This plate is the deck of a small racing quadcopter. Datum: the craft's centre, where the arms' axes cross, on the plate's top face, nose toward -y, mm.

- Below it lie four arms, 4 mm thick, 43° from the cross axis. Each has M2 screws from below, 15 and 28 mm from the centre. A 1.5 mm plate clamps them from underneath.
- The control board stands on four M2 screws from below, 18.0 ahead, behind and to each side.
- Posts of 4 mm diameter, M2, stand at (±10, 24), (±10, 44) and (±6, 51).
- A bar 23.5 x 5 lies across at y -39, with M2 screws at x ±3.
- Ahead of y -35 a cover closes in to 23.8 inside. Its front wall comes back to y -54.8 at the foot.
- Two 3 mm supply leads must be held under the plate at y 37.5, x 8.4 and 11.4.
- A 2.4 GHz antenna lies on top.
- A knock on one arm brings 3.5 N m to its outer screw.
- 2,000 a year.

The plate joins everything, must not screen the antenna and must resist a bent arm. I rout it from 2 mm phenolic laminate, which insulates and lets radio through.

A lobe 13 mm wide backs each arm to 5 mm past its outer screw, so that both screws share the knock. How well the joint bears it needs a test.

The arm and board screws get twelve 3.2 mm holes for press nuts, since 2 mm of laminate won't hold an M2 thread. A thirteenth, at (6.4, 37.5), passes a cable tie that loops round the plate's edge and holds the leads.

Posts and bar stand in seats 0.5 mm deep with 0.1 mm play, which keep the posts in place and the bar square while they are screwed. The nose is 22 mm wide to enter the cover. Two windows save mass. Outer edges have a 0.3 mm bevel, kind to leads.

The model, in build123d:

```python
"""Main plate. Here z = 0 is its underside; the brief's datum, on the top face, is at z = 2."""

from math import cos, radians, sin, tan
from build123d import *

ARM_ANGLE = 43  # from the cross axis
M2_CLEAR = 2.2
LEAD_IN = 0.3  # on edges and on the mouths of holes
PLATE_T = 2
ARM_SCREWS = (15, 28)  # along the arm
LOBE_AT, LOBE_W = 33, 13  # where the main plate covers the arm roots
PLATE_NOSE_Y, PLATE_NOSE_W, PLATE_WAIST_W = -54, 22, 44
PLATE_BAY_W, PLATE_TAIL_Y, PLATE_TAIL_W = 28, 55, 20
PLATE_WINDOWS = [(-47.5, 13, 7), (0, 12, 12)]  # y, width, length
PLATE_WINDOW_R = 2
PRESS_NUT_HOLE = 3.2
SEAT_DEPTH, SEAT_PLAY = 0.5, 0.1  # the standoffs and the nose bar stand in seats in the main plate
TIE_Y = 37.5
TIE_HOLE_X = 6.4
SKIRT_END_Y = 44
NOSE_BAR_Y = -39
NOSE_BAR_L = 23.5
NOSE_BAR_W = 5
NOSE_BAR_SCREWS = 6
STANDOFF_D = 4
TAIL_POST_X = 6
TAIL_POST_Y = 51
VTX_Y = 34
VTX_HOLES = 20
STACK_HOLES, STACK_TURN = 25.5, 45  # control board: 25.5 x 25.5, one corner forward
DOWN = (Align.CENTER, Align.CENTER, Align.MAX)


def turned(x, y, angle):
    """The point (x, y) turned about the origin."""
    a = radians(angle)
    return x * cos(a) - y * sin(a), x * sin(a) + y * cos(a)


def on_arm(along, across=0):
    """A point of the rear left arm, in plan."""
    return turned(along, across, ARM_ANGLE)


def arm_edge(across, x=None, y=None):
    """Where a line beside the rear left arm's axis reaches that x or y."""
    slope, rise = tan(radians(ARM_ANGLE)), across / cos(radians(ARM_ANGLE))
    return (x, x * slope + rise) if y is None else ((y - rise) / slope, y)


def fourfold(x, y):
    return [(x, y), (-x, y), (-x, -y), (x, -y)]


def rounded_outline(corners):
    """A face from corners (x, y, radius)."""
    with BuildSketch() as outline:
        with BuildLine():
            Polyline(*[c[:2] for c in corners], close=True)
        make_face()
        for x, y, radius in corners:
            if radius:
                fillet(outline.vertices().sort_by_distance((x, y, 0))[0], radius)
    return outline.sketch


def both_sides(corners):
    """The corners of the +x side, from front to rear, and their mirror images."""
    return corners + [(-x, y, radius) for x, y, radius in reversed(corners) if x]


ARM_SCREW_PLACES = [p for along in ARM_SCREWS for p in fourfold(*on_arm(along))]
BOARD_HOLES = fourfold(STACK_HOLES / 2, STACK_HOLES / 2)
STACK_PLACES = [turned(x, y, STACK_TURN) for x, y in BOARD_HOLES]
VTX_PLACES = [(x, VTX_Y + y) for x, y in fourfold(VTX_HOLES / 2, VTX_HOLES / 2)]
TAIL_PLACES = [(side * TAIL_POST_X, TAIL_POST_Y) for side in (1, -1)]
NOSE_PLACES = [(side * NOSE_BAR_SCREWS / 2, NOSE_BAR_Y) for side in (1, -1)]
POST_PLACES = TAIL_PLACES + VTX_PLACES


def laminate(outline, thickness):
    """A routed blank, with both its edges bevelled."""
    with BuildPart() as blank:
        extrude(outline, thickness, dir=(0, 0, 1))
        chamfer(blank.edges().group_by(Axis.Z)[0] + blank.edges().group_by(Axis.Z)[-1], LEAD_IN)
    return blank.part


def led_in_hole(d, depth):
    """A hole up from z = 0, with a lead-in at each mouth."""
    with BuildPart() as hole:
        with BuildSketch(Plane.XZ):
            Polygon((0, 0), (d / 2 + LEAD_IN, 0), (d / 2, LEAD_IN), (d / 2, depth - LEAD_IN), (d / 2 + LEAD_IN, depth), (0, depth), align=None)
        revolve(axis=Axis.Z)
    return hole.part


def main_plate_outline():
    lobe = [(*on_arm(LOBE_AT, -LOBE_W / 2), 4), (*on_arm(LOBE_AT, LOBE_W / 2), 4)]
    waist = (*arm_edge(-LOBE_W / 2, x=PLATE_WAIST_W / 2), 3)
    front = [(PLATE_NOSE_W / 2, PLATE_NOSE_Y, 3), (PLATE_NOSE_W / 2, -lobe[1][1], 4), *[(x, -y, r) for x, y, r in (*lobe[::-1], waist)]]
    rear = [waist, *lobe, (PLATE_BAY_W / 2, lobe[1][1], 2), (PLATE_BAY_W / 2, SKIRT_END_Y + 2, 5), (PLATE_TAIL_W / 2, PLATE_TAIL_Y, 3)]
    return rounded_outline(both_sides(front + rear))


with BuildPart() as plate:
    add(laminate(main_plate_outline(), PLATE_T))
    with BuildSketch():
        for y, width, length in PLATE_WINDOWS:
            with Locations((0, y)):
                RectangleRounded(width, length, PLATE_WINDOW_R)
    extrude(amount=PLATE_T, mode=Mode.SUBTRACT)
    with Locations(*ARM_SCREW_PLACES, *STACK_PLACES, (TIE_HOLE_X, TIE_Y)):
        add(led_in_hole(PRESS_NUT_HOLE, PLATE_T), mode=Mode.SUBTRACT)
    with Locations(*[(x, y, PLATE_T) for x, y in POST_PLACES]):
        CounterBoreHole(M2_CLEAR / 2, (STANDOFF_D + SEAT_PLAY) / 2, SEAT_DEPTH)
    with Locations((0, NOSE_BAR_Y, PLATE_T)):
        Box(NOSE_BAR_L, NOSE_BAR_W + SEAT_PLAY, SEAT_DEPTH, align=DOWN, mode=Mode.SUBTRACT)
    with Locations(*NOSE_PLACES):
        Hole(M2_CLEAR / 2)

result = plate.part
```
